Between a rail cart's wheel and its outer bearing sits a part that sets their distance and gives a rubber lip seal something to run on. The wheel's hub face and the bearing's inner ring are 32.5 mm apart on a 60 mm journal. The journal runs into its shoulder, 1 mm inside the hub's face, with a 5 mm radius. The bearing ring's face is about 85 mm across. The seal is made for 105 mm and must slide on from the bearing's side. Side thrust of up to 12.6 kN may pass through, while hub, bearing ring and this part turn together at 19 rpm in grease. With four to a cart, 120 are needed a year.

A plain ring of C45, turned from hollow bar, is enough: 105 mm outside, 32.5 mm long, with a 60.1 mm bore that slides over the journal.

A square-edged bore would strike the journal's 5 mm radius before the ring met the hub. The bore therefore has a 5 mm chamfer, and it has one at both ends so that the ring can't be fitted the wrong way round. The bearing still rests on a band from 70 to 85 mm in diameter, where 12.6 kN presses with about 7 MPa.

The outside is ground for the seal's lip. A 1 mm chamfer at 45 degrees on its edges would start at 103 mm across and could catch and cut the lip as it slides on: a seal of this size needs a gentle lead-in from about 99.5 mm. The outside is therefore tapered at both ends from 105 to 99.5 mm over a length of 5 mm, about 29 degrees to the axis, and the taper's edges are rounded to a 1 mm radius. The lip runs about 7 mm from the bearing's end, so it still lies on the full 105 mm.

The model, in build123d:

```python
"""Wheel spacer."""

from build123d import *

HUB_L = 105
BEARING_BORE = 60
BEARING_Z = 85  # the inner ring's shoulder
SEAL_BORE = 105
SEAL_LEAD_D, SEAL_LEAD_L, SEAL_LEAD_R = 99.5, 5, 1  # the taper that spreads the seal's lip, and the radius on its edges
OUTER_FILLET = 5

SPACER_BORE, SPACER_L = BEARING_BORE + 0.1, BEARING_Z - HUB_L / 2

with BuildPart() as spacer:
    with BuildSketch(Plane.XZ) as section:
        Polygon((SPACER_BORE / 2, 0), (SEAL_LEAD_D / 2, 0), (SEAL_BORE / 2, SEAL_LEAD_L),
                (SEAL_BORE / 2, SPACER_L - SEAL_LEAD_L), (SEAL_LEAD_D / 2, SPACER_L), (SPACER_BORE / 2, SPACER_L), align=None)
        fillet(section.vertices().sort_by(Axis.X)[2:], SEAL_LEAD_R)  # all corners but the bore's
        chamfer(section.vertices().sort_by(Axis.X)[:2], OUTER_FILLET)  # the bore's
    revolve(axis=Axis.Z)

result = spacer.part
```
